First gear of a servo's reduction, carried by the motor's shaft. Heights are from the motor's front face.

1. Shaft: 2 mm, with a knurled end 2.02 mm across from 1.8 to 4.9 mm. The motor's bearing boss ends at 1.2 mm.
2. Mating wheel: brass, 51 teeth, module 0.3, 20°, shift -0.4; centres 9.3 mm apart; its teeth lie from 3.05 to 4.25 mm.
3. The motor is fitted with this gear already on it, through a hole that narrows to 4.9 mm and closes at 5.8 mm.
4. Torque 7.9 mN m at stall; 16,000 rpm; greased.
5. 100,000 a year, from -10 to 55 °C.

Centres of 9.3 mm at module 0.3 make 62 teeth together, so this gear has 11. Unshifted, its root circle would be 2.55 mm and leave 0.28 mm over the shaft. A shift of +0.4, which the wheel's -0.4 balances, raises the root to 2.79 mm and the wall to 0.4 mm. The tip is then 4.08 mm and passes the hole.

The tooth force is 7.9 / 1.65 = 4.8 N. Over 1.2 mm of face that is about 44 MPa at the root, which phosphor bronze carries easily, and bronze runs well against a greased wheel at this speed.

It is turned from bar, reamed to 2 mm and hobbed, then pressed on the knurl. The wheel needs only 1.2 mm of face. The pinion is 2.8 mm long, to grip more of the shaft.

The model, in build123d:

```python
"""Motor pinion. Its end toward the motor is at z = 0, which is 1.8 mm from the motor's front face."""

from math import acos, cos, hypot, pi, radians, sin, sqrt, tan
from typing import NamedTuple
from build123d import *

class Teeth(NamedTuple):
    module: float
    count: int
    shift: float
    topping: float = 0
    thinning: float = 0.03  # this gear's share of the backlash
    root_fillet: float = 0  # of moulded teeth; hobbed ones take theirs from the hob

    @property
    def tip_d(self):
        return self.module * (self.count + 2 * (1 + self.shift - self.topping))

    @property
    def root_d(self):
        return self.module * (self.count - 2.5 + 2 * self.shift)


PRESSURE_ANGLE, SHIFT, TOPPING = 20, 0.4, 0.1
MOTOR_PINION = Teeth(0.3, 11, SHIFT, TOPPING)
PIN_D = 2
MOTOR_PINION_FACE = 2.8


def tooth_outline(teeth):
    """Involute teeth, the first one centred on +X."""
    angle = radians(PRESSURE_ANGLE)
    base_r, root_r, tip_r = teeth.module * teeth.count / 2 * cos(angle), teeth.root_d / 2, teeth.tip_d / 2
    half_at_base = (pi / 2 + 2 * teeth.shift * tan(angle) - teeth.thinning / teeth.module) / teeth.count + tan(angle) - angle

    def polar(r, a):
        return r * cos(a), r * sin(a)

    def half(r):
        roll = acos(min(1, base_r / r))
        return half_at_base - tan(roll) + roll

    start_r, foot, pitch = max(base_r, root_r), half(root_r), 2 * pi / teeth.count
    if teeth.root_fillet:  # tangent to the flank and to the root circle
        centre_r = root_r + teeth.root_fillet
        start_r = hypot(base_r, sqrt(centre_r ** 2 - base_r ** 2) - teeth.root_fillet)
        foot = half(centre_r) + teeth.root_fillet / base_r
    radii = [start_r + (tip_r - start_r) * (k / 4) ** 1.5 for k in range(5)]
    with BuildLine() as tooth:
        for side in (-1, 1):
            Spline([polar(r, side * half(r)) for r in radii])
            ends = polar(root_r, side * foot), polar(start_r, side * half(start_r))
            if teeth.root_fillet:
                RadiusArc(*ends, -side * teeth.root_fillet)
            elif start_r > root_r:
                Line(*ends)
        ThreePointArc(polar(tip_r, -half(tip_r)), polar(tip_r, 0), polar(tip_r, half(tip_r)))
        ThreePointArc(polar(root_r, foot), polar(root_r, pitch / 2), polar(root_r, pitch - foot))
    return Face(Wire([edge.rotate(Axis.Z, 360 * k / teeth.count) for k in range(teeth.count) for edge in tooth.edges()]))


with BuildPart() as part:
    extrude(tooth_outline(MOTOR_PINION), amount=MOTOR_PINION_FACE)
    Hole(PIN_D / 2)

result = part.part
```
